Each rotor of a cargo drone has two folding blades. This part joins them to the motor from below.

Datum: the rotor axis; x toward one blade, in mm.

- The motor offers a flat boss 52 across, a 20 mm centring spigot 5.5 high, and four M5 threads at (±12.5, ±12.5).
- The blades pivot on M8 bolts at x ±67. Their round roots are 56 across and rest here on thin washers.
- A 5 mm pin at x ±50, pressed in here, stops each blade's fold.
- Speed up to 2,400 rpm. Each blade pulls outward on this part with up to 7 kN and lifts with 270 N. Motor torque peaks at 35 N·m.
- It must run in balance, outdoors. 480 a year.

The hub is a flat tension link, so plate is the natural stock. I cut it by water jet from 6 mm 7075-T6, a strong grade that suits a part loaded at every start. A laser would leave fine cracks along the edges of this alloy, where fatigue begins.

The outline is a slot shape, 190 × 56 mm, so its ends match the blade roots and support the washers fully. It is symmetrical, which gives balance without added weights.

The smallest section is through the centre hole: (56 − 20) × 6 = 216 mm², so 7 kN gives 32 MPa. Lift bends the plate where it leaves the boss: 270 × 41 / 336 = 33 MPa. Both are low, which leaves room for fatigue.

The 20 mm hole centres the plate on the spigot. Pivot holes of 8.1 mm keep the blades at equal radius. All holes are finished in one jig, because an error between spigot and pivots would shake the aircraft. The plate is then anodised, because this alloy pits outdoors when bare. The stop pins press into 5 mm holes.

The model, in build123d:

```python
"""Lower hub plate."""

from functools import cache
from build123d import *

SIDES = (-1, 1)  # left, right
CLEAR = {2.5: 2.9, 3: 3.4, 3.5: 4, 4: 4.5, 5: 5.5, 6: 6.6, 8: 8.1}  # holes that screws pass through
BEARING_BORE = 20
HUB_SCREWS = [(a * 12.5, b * 12.5) for a in SIDES for b in SIDES]
PIVOT_R = 67
ROOT_D = 56
LOWER_PLATE_T = 6
STOP_R = 17
STOP_D = 5
PIVOT_HOLES = [(side * PIVOT_R, 0) for side in SIDES]
STOP_HOLES = [(side * (PIVOT_R - STOP_R), 0) for side in SIDES]


@cache
def make_lower_hub_plate():
    with BuildPart() as plate:
        with BuildSketch():
            SlotCenterToCenter(2 * PIVOT_R, ROOT_D)
            for spots, d in ((PIVOT_HOLES, CLEAR[8]), (STOP_HOLES, STOP_D), (HUB_SCREWS, CLEAR[5]), ([(0, 0)], BEARING_BORE)):
                with Locations(*spots):
                    Circle(d / 2, mode=Mode.SUBTRACT)
        extrude(amount=LOWER_PLATE_T)
    return plate.part


result = make_lower_hub_plate()
```
